Where two struts of a drone's protective ball meet end to end, this piece joins them from the inside. x runs along the struts from the butt; z = 0 is the middle of their underside.

Requirements:
- Struts: 8 mm wide; the underside's edges lie 1.5 mm lower than its middle. Each has a groove 1.7 wide, 2.1 deep and 20.8 long from the butt.
- Each has a boss 4.2 mm square, which leans 31.7° from z, its end toward the butt; the middle of that end is at x = ±23, z = -2.3. It is bored for a 2 x 6 thread-forming screw, whose head is 3.8 wide and 1.7 high.
- A carbon rod, 2 x 38, is to lie across the butt at z = -1.5.
- Clear tape, 36 mm long, is wound round struts and splice.
- A knock from outside pulls it with about 450 N (estimated). Mouldings scatter by 0.1 mm, and the butt must still close.
- Nothing below z = -10: propellers turn further in, and the struts flex toward them.
- 60,000 a year; dry, 0 to 40 °C.

Sixty thousand a year calls for a mould, and the piece must flex with the struts, so it is polycarbonate injected over the rod. The rod runs 19 mm to each side of the butt. Its surface there is π × 2 × 19 = 119 mm², of which the mould's openings bare about 6, so 450 N asks 450 / 113 = 4.0 MPa of the bond; a pull test must confirm that.

The piece is 56.5 mm long, and its body is 7 mm wide. The body fills the hollow under the struts and has a round back, over which the tape lies smoothly. A spine 1.4 mm wide stands in both grooves and keeps the struts in line.

At each end an eye, 10 x 8.8 mm, fits over a boss. The socket is cut with 0.15 mm of play on three sides and none on the far side, whose slant draws the butt shut as the screw tightens. In line with the boss, this would fail for half of the scatter: an eye that comes out 0.1 mm too far from the butt, on a boss 0.1 mm too near it, would seat on boss and strut before the slant bears, and the butt would stay open by 0.2 mm. So the whole socket, the screw's hole and the recess for its head lie 0.25 mm nearer the butt than the boss; the piece stands 0.25 / tan 32.7° = 0.4 mm off the struts, at most 0.45 / tan 32.7° = 0.7 mm, and the rod as much below z = -1.5, which lengthens its lever against a knock. The screw still reaches at least 6 - 1.1 - 0.45 / sin 32.7° = 4.1 mm into the boss. The screw's head lies sunk below a 1.1 mm floor, with a slightly long hole. The deepest point would be 5.2 mm under the struts if the piece touched them, and is at most 5.9 mm. Small openings remain where the mould held the rod.

The part in CadQuery (millimetres):

```python
"""Leg splice. A leg is one of the two struts that meet here; it runs out from a node of its module, one of the ball's five-sided mouldings.
The splice is moulded over a carbon rod that bridges the butt. It lies in the valley of two butted legs, its spine in their grooves. An eye at each end
is screwed down over a leg's boss, so that a knock from outside presses the butt shut and pulls on the splice's whole section."""

import math
import cadquery as cq

DRAFT, LEAD_IN = 1, 0.4


def sin(angle):
    return math.sin(math.radians(angle))


def cos(angle):
    return math.cos(math.radians(angle))


def tan(angle):
    return sin(angle) / cos(angle)


SIDES = 5
SECTOR = 360 / SIDES
MODULE_TILT = math.degrees(math.atan(2))  # between the axes of two neighbouring modules
LEG_SLOPE = MODULE_TILT / 2
STRUT_DEPTH = 5.2  # from the crest to the flat inner face
LEG_WIDTH = 8
SIDE_DRAFT = 2
JOINT_ROD_D = 2
SPLICE_ROD_LENGTH = 38
SPLICE_ROD_Z = -1.5
ROD_CRADLE = (2.4, 1.2)
SPLICE_PIN = (1.4, 1.8)
SPLICE_CRADLES = (-12, 12)
SPLICE_PINS = (-8, 8)
GROOVE_LENGTH, GROOVE_WIDTH, GROOVE_DEPTH = 20.8, 1.7, 2.1  # under a leg, for the splice's spine
BOSS_AT, BOSS_DROP, BOSS_WIDTH, BOSS_ROUND = 23, 2.3, 4.2, 1  # under a leg, in the splice's eye
BOSS_LENGTH = 6
BOSS_GUSSET = 1.5
SPLICE_LENGTH, SPLICE_WIDTH, SPLICE_BULGE, SPLICE_PLAY = 56.5, 7, 1.7, 0.15  # the tape covers the middle 36
EYE_LENGTH, EYE_WIDTH, EYE_RIM, EYE_DROP, EYE_ROUND, EYE_TAPER = 10, 8.8, 1.75, 5.2, 1.2, 12
EYE_FLOOR, EYE_SLOT = 1.1, 2.5  # the screw's head lies sunk in the eye
EYE_DRAW = 0.25  # socket, screw hole and head's recess lie so much nearer the butt than the boss, to draw it shut
M2_HOLE = 2.2
LEG_RIM_DROP = LEG_WIDTH / 2 * tan(SECTOR / 2) * sin(LEG_SLOPE)
BOSS_END = cq.Location((-BOSS_AT, 0, -BOSS_DROP), (0, 1, 0), -LEG_SLOPE)  # from a leg's end; a boss stands along its module's axis
SPLICE_SCREW = BOSS_END * cq.Location((0, 0, -EYE_FLOOR), (0, 1, 0), 180)


def screw_boss(play=0):
    """A boss with a gusset toward the butt, from its end face at z = 0; with play, the socket that takes it. Its far side slants
    to the leg: it leads the boss into the splice's eye, draws the butt shut over the mouldings' scatter of 0.1, and takes the pull."""
    near, far = BOSS_WIDTH / 2 + play, -BOSS_WIDTH / 2
    height = 2 * BOSS_LENGTH
    wide = near + height * tan(SIDE_DRAFT)
    sides = (
        cq.Workplane("YZ")
        .polyline([(-near, 0), (near, 0), (wide, height), (-wide, height)])
        .close()
        .extrude(LEG_WIDTH, both=True)
    )
    return (
        cq.Workplane("XZ")
        .polyline([(far, 0), (near, 0), (near + BOSS_GUSSET * tan(LEG_SLOPE + DRAFT), BOSS_GUSSET),
                   (far - BOSS_LENGTH * tan(DRAFT), BOSS_LENGTH)])
        .close()
        .extrude(LEG_WIDTH, both=True)
        .intersect(sides)
        # the upright corners, beside the gusset and on the far side
        .edges()
        .filter(lambda e: min(abs(e.Center().z - z / 2) for z in (BOSS_GUSSET, BOSS_LENGTH)) < 0.01)
        .fillet(BOSS_ROUND)
    )


def rod_holders(places, way, size):
    """Blades of the mould that meet the rod at these places along its axis, from above (way 1) or from below (-1)."""
    length, width = size
    return (
        cq.Workplane("XY", origin=(0, 0, SPLICE_ROD_Z))
        .pushPoints([(x, 0) for x in places])
        .rect(length - 2 * LEAD_IN, width - 2 * LEAD_IN)
        .offset2D(LEAD_IN)
        .extrude(way * STRUT_DEPTH, taper=-DRAFT)
    )


eye_plan = cq.Sketch().rect(EYE_LENGTH, EYE_WIDTH).vertices().fillet(EYE_ROUND)
eye_plane = cq.Workplane("XY", origin=((EYE_LENGTH - SPLICE_LENGTH) / 2, 0, -EYE_RIM))
eye_side = LEG_WIDTH / 2 * EYE_RIM / LEG_RIM_DROP
eye_end = (
    cq.Workplane(cq.Plane((-SPLICE_LENGTH / 2, 0, -EYE_RIM), (0, 1, 0), (cos(LEG_SLOPE), 0, sin(LEG_SLOPE))))
    .rect(2 * EYE_WIDTH, 2 * EYE_WIDTH)
    .extrude(-EYE_WIDTH)
)
eye = (
    cq.Workplane("YZ")
    .polyline([(-eye_side, -EYE_RIM), (eye_side, -EYE_RIM), (0, 0)])
    .close()
    .extrude(-SPLICE_LENGTH)
    .intersect(eye_plane.placeSketch(eye_plan).extrude(LEG_WIDTH))
    .union(eye_plane.placeSketch(eye_plan).extrude(EYE_RIM - EYE_DROP, taper=EYE_TAPER))
    .cut(eye_end)
)

spine = (
    cq.Workplane("XY", origin=(0, 0, -GROOVE_DEPTH / 2))
    .rect(2 * (GROOVE_LENGTH - LEAD_IN), GROOVE_WIDTH - 2 * SPLICE_PLAY)
    .extrude(1.5 * GROOVE_DEPTH - SPLICE_PLAY, taper=SIDE_DRAFT)
    .faces(">Z")
    .edges()
    .chamfer(LEAD_IN)
)

draw = cq.Location((EYE_DRAW, 0, 0))
socket = screw_boss(SPLICE_PLAY).val().moved(draw * BOSS_END)
recess = screw_boss().val().moved(draw * SPLICE_SCREW)
screw_hole = (
    cq.Workplane("XY", origin=(EYE_FLOOR / 2 * sin(LEG_SLOPE) - BOSS_AT + EYE_DRAW, 0, 0))
    .slot2D(EYE_SLOT, M2_HOLE)
    .extrude(-EYE_DROP)
)

splice_rod = (
    cq.Workplane("YZ", origin=(0, 0, SPLICE_ROD_Z))
    .circle(JOINT_ROD_D / 2)
    .extrude(SPLICE_ROD_LENGTH / 2, both=True)
)

# The splice's round back under the valley of two legs
splice = (
    cq.Workplane("YZ")
    .moveTo(LEG_WIDTH / 2, -LEG_RIM_DROP)
    .threePointArc((0, -LEG_RIM_DROP - SPLICE_BULGE), (-LEG_WIDTH / 2, -LEG_RIM_DROP))
    .lineTo(0, 0)
    .close()
    .extrude(-BOSS_AT)
    .intersect(cq.Workplane("XY").box(SPLICE_LENGTH, SPLICE_WIDTH, LEG_WIDTH))
    .union(eye)
    .union(spine)
    .cut(cq.Workplane(obj=socket))
    .cut(cq.Workplane(obj=recess))
    .cut(screw_hole)
)
splice = (
    splice.mirror("YZ", union=True)
    .cut(rod_holders(SPLICE_CRADLES, -1, ROD_CRADLE))
    .cut(rod_holders(SPLICE_PINS, 1, SPLICE_PIN))
    .cut(splice_rod)
)

result = splice
```
